Water enters an electrolyzer stack through its top plate, hydrogen and water with oxygen leave through it, and on the way they cross a live copper plate. A bush at each of 16 crossings keeps the copper dry.

- It sits in a hole 32.5 mm wide, through 9.5 mm of copper and 11 mm of insulating laminate, each within ±0.05 mm.
- Above is a flat steel face with a 16 mm hole; below, a flat titanium face with an opening up to 16 mm wide. Both are on the bush's axis.
- It must seal against both faces, at 30 bar and 43 bar proof.
- The stack's clamp load belongs to the copper and laminate and must not pass through the bush.
- 78 V between copper and steel; pure water, oxygen and hydrogen at up to 80 °C.
- 800 a year.

The room between the two faces is 20.5 mm. I make the bush 20.3 mm long, within ±0.05, so it stays free by 0.05 mm even when copper and laminate are both thin and the bush is long. The clamp load passes it by.

The seals then have to bridge that play. Each end has a groove 2.2 mm deep for a 20 × 3 mm O-ring. The ring is squeezed by 27% with the bush hard against its face and by 20% with all the play on that side.

The groove's inner wall is 20.4 mm across. It stretches the ring by 2% and so holds it in place while the bush is fitted. That leaves 2.2 mm of wall round the 16 mm bore and 1.8 mm outside the groove.

PEEK insulates, stands hot pure water and both gases, and turns cleanly from bar. The outside is 32 mm, for an easy fit in the hole, with 0.5 mm chamfers.

CAD program (CadQuery, mm):

```python
"""Passage bush. Carries water or gas through the upper collector and insulator, and keeps the copper dry. Each end holds an O-ring in a groove."""

import cadquery as cq

UPPER_INSULATOR_T = 11
UPPER_COLLECTOR_T = 9.5
RISER_D = 16
BUSH_D = 32
BUSH_END_PLAY = 0.2
BUSH_CHAMFER = 0.5
BUSH_L = UPPER_COLLECTOR_T + UPPER_INSULATOR_T - BUSH_END_PLAY
ORING_SEAT_H = 2.2
ORING_SEAT_W = 4
ORING_SPIGOT_D = 20.4  # the groove's inner wall stretches the ring by 2%, and so holds it
ORING_SEAT_D = ORING_SPIGOT_D + 2 * ORING_SEAT_W


def pin(d, length, lead):
    """A round bar standing on z = 0, chamfered at both ends."""
    return cq.Workplane("XY").circle(d / 2).extrude(length).faces("<Z or >Z").edges().chamfer(lead)


seat = cq.Workplane("XY").circle(ORING_SEAT_D / 2).circle(ORING_SPIGOT_D / 2).extrude(ORING_SEAT_H)

result = (
    pin(BUSH_D, BUSH_L, BUSH_CHAMFER)
    .faces(">Z")
    .workplane()
    .hole(RISER_D)
    .cut(seat)
    .cut(seat.translate((0, 0, BUSH_L - ORING_SEAT_H)))
)
```
